At the top of an electric cylinder, one part has to close the barrel, guide the 30 mm rod and hold the upper end stop, 360 times a year. Taking the barrel's end face as datum, the barrel is 64 mm square with a 50 mm bore and M8 threads on a 46.5 mm square; the stop is a soft tube 44 mm outside, pressed in 4 mm deep with its seat floor 12 mm below the datum, and it pushes upward with about 12.8 kN when struck. The part also carries a bought rod bush 36 mm across and 25 mm long, a wiper 40 mm across and 5 mm deep that faces the dusty side, and a 47 x 1.5 mm O-ring against the barrel.

Rod, bush and barrel must share one axis, so the spigot, the O-ring groove and the bush seat are milled in one set-up from 6061-T6. The spigot is 49.9 mm across and reaches down 16 mm. Its first 4 mm hold the stop in a 43.6 mm seat, 0.4 mm under the stop's size.

The bush starts at that seat's floor and ends 13 mm above the datum. A 2 mm web with a 31 mm hole separates it from the wiper, whose seat ends at 20 mm. The flange itself is 18 mm thick, and a 46 mm boss adds the last 2 mm around the wiper.

Four M8 screws share the stop's push at 3.2 kN each. Their heads sink 8.5 mm, just below the surface, with 9.5 mm of metal under them. The groove's 47.6 mm floor squeezes the O-ring from 1.5 to 1.2 mm.

CAD program (build123d, mm):

```python
"""Front cap."""

from build123d import *

LEAD_IN = 0.5
CAP_H = 18
BARREL, BARREL_R, BORE = 64, 7, 50               # ISO 15552 size 50: four M8 on a 46.5 square
PORTS = [(x, y) for x in (-23.25, 23.25) for y in (-23.25, 23.25)]
PORT_SINK_D = 14
PORT_SINK = 8.5
SPIGOT_PLAY = 0.1
CAP_SPIGOT = 16
GROOVE_D, GROOVE_W, GROOVE_AT = 47.6, 2.1, 2     # for O-rings 47 x 1.5
BUFFER_SINK = 4
BUFFER_PRESS = 0.4
UPPER_BUFFER = (44, 32)
ROD_BUSH_D = 36
ROD_BUSH_L = 25
ROD_WAY, WIPER_D, WIPER_H, BOSS_D, BOSS_H = 31, 40, 5, 46, 2
CLEAR = {3: 3.4, 4: 4.5, 5: 5.5, 6: 6.6, 8: 9}
UP = (Align.CENTER, Align.CENTER, Align.MIN)
CUT = Mode.SUBTRACT
CENTRE = ((0, 0),)


def boss(d, z0, z1, at=CENTRE, mode=Mode.ADD):
    with Locations(*[(x, y, z0) for x, y in at]):
        Cylinder(d / 2, z1 - z0, align=UP, mode=mode)


def bore(d, z0, z1, at=CENTRE):
    boss(d, z0, z1, at, CUT)


def lead_in(d, z, way, at=CENTRE):
    """The chamfer at the mouth of a bore that opens upward (way 1) or downward (-1) at height z."""
    with Locations(*[Pos(x, y, z) * Rot(90 + 90 * way, 0, 0) for x, y in at]):
        Cone(d / 2 + LEAD_IN, d / 2, LEAD_IN, align=UP, mode=CUT)


def spigot(d, z0, z1):
    """A round boss from z0 to z1, chamfered at z1."""
    with Locations(Pos(0, 0, z0) * Rot(0 if z1 > z0 else 180, 0, 0)):
        Cylinder(d / 2, abs(z1 - z0) - LEAD_IN, align=UP)
        with Locations((0, 0, abs(z1 - z0) - LEAD_IN)):
            Cone(d / 2, d / 2 - LEAD_IN, LEAD_IN, align=UP)


def rounded_slab(length, width, radius, z0, z1, at=(0, 0), mode=Mode.ADD):
    with BuildSketch(Plane.XY.offset(z0), mode=Mode.PRIVATE) as plan:
        with Locations(at):
            RectangleRounded(length, width, radius)
    extrude(plan.sketch, z1 - z0, mode=mode)


def o_ring_groove(z):
    with BuildSketch(Plane.XY.offset(z), mode=Mode.PRIVATE) as ring:
        Circle(BORE / 2)
        Circle(GROOVE_D / 2, mode=CUT)
    extrude(ring.sketch, GROOVE_W, mode=CUT)


ROD_BUSH_Z = BUFFER_SINK - CAP_SPIGOT

top = CAP_H + BOSS_H
with BuildPart() as cap:
    rounded_slab(BARREL, BARREL, BARREL_R, 0, CAP_H)
    spigot(BOSS_D, CAP_H, top)
    spigot(BORE - SPIGOT_PLAY, 0, -CAP_SPIGOT)
    o_ring_groove(-GROOVE_AT - GROOVE_W)
    bore(UPPER_BUFFER[0] - BUFFER_PRESS, -CAP_SPIGOT, ROD_BUSH_Z)
    lead_in(UPPER_BUFFER[0] - BUFFER_PRESS, -CAP_SPIGOT, -1)
    bore(ROD_BUSH_D, ROD_BUSH_Z, ROD_BUSH_Z + ROD_BUSH_L)
    lead_in(ROD_BUSH_D, ROD_BUSH_Z, -1)
    bore(ROD_WAY, 0, top)
    bore(WIPER_D, top - WIPER_H, top)
    lead_in(WIPER_D, top, 1)
    bore(CLEAR[8], 0, CAP_H, PORTS)
    bore(PORT_SINK_D, CAP_H - PORT_SINK, CAP_H, PORTS)

result = cap.part
```
